- Carries one end of a side bar, with its thruster, out from the hull of an underwater vehicle. Four per vehicle, eight a year; one shape should serve all corners.
- Datum: hull axis in the plane of a clamp ring; y outward, x towards mid-length.
- Inner end: gripped between two ring lugs, 19 wide in x and ending at y = 172, by M6 bolts at y = 114 and 158, x = 0. The gap between the lugs can be set to suit.
- Outer end: M6 screw of the side bar at y = 270, x = 54.
- One arm also carries an antenna mast on an M6 stud at y = 238, x = 41.
- Keep outside radius 93 round the hull.
- Worst load: 110 N vertically at the side bar's screw, when two people lift the vehicle with a jolt.
- Fresh water, sometimes a marina.

A flat strip joins these points, so it is cut by laser from 6061 plate. Its middle line runs at 22° from y = 136 through the mast and bar holes, while the two lug bolts lie on their own line across it.

The worst section is at the outer lug bolt. The lever there is 124 and the 6.6 hole leaves 25.4 of the 32 width: 110 × 124 / (25.4 × 4.76² / 6) = 142 MPa, about half the yield stress. A 3 mm strip would see 358 MPa, over the yield stress unless the last 14 mm of the lugs help, so I take 4.76.

The strip is 206 long with corners rounded to 2. Every arm gets the mast hole, and because the piece is flat it can be turned over for the opposite corner: one drawing for all four. Two further 4.5 holes lie between lug and mast hole.

The model, in CadQuery:

```python
"""Arm, flat on z = 0. The origin is midway between the two lug bolts, at the brief's y = 136, x = 0; here x runs outward along the strip, at 22° to the brief's y."""

from math import cos, radians
import cadquery as cq

CLEAR = {3: 3.4, 4: 4.5, 5: 5.5, 6: 6.6}  # ISO 273 clearance holes
ARM_W, ARM_T, ARM_ANGLE, ARM_ROOT, ARM_TIP, ARM_TIE_HOLES = 32, 4.76, 22, 32, 174, (52, 66)
CLAMP_BOLT_Y, ROD_Y = 114, 158
ARM_Y = (CLAMP_BOLT_Y + ROD_Y) / 2
BAR_Y = 270
MAST_Y = 238

slant = cos(radians(ARM_ANGLE))
arm = (
    cq.Workplane("XY")
    .moveTo((ARM_TIP - ARM_ROOT) / 2, 0)
    .rect(ARM_TIP + ARM_ROOT, ARM_W)
    .extrude(ARM_T)
    .edges("|Z")
    .fillet(2)
    .faces(">Z")
    .workplane(origin=(0, 0, 0))
    .polarArray(ROD_Y - ARM_Y, -ARM_ANGLE, 360, 2)
    .hole(CLEAR[6])
    .pushPoints([((y - ARM_Y) / slant, 0) for y in (MAST_Y, BAR_Y)])
    .hole(CLEAR[6])
    .pushPoints([(x, 0) for x in ARM_TIE_HOLES])
    .hole(CLEAR[4])
)

result = arm
```
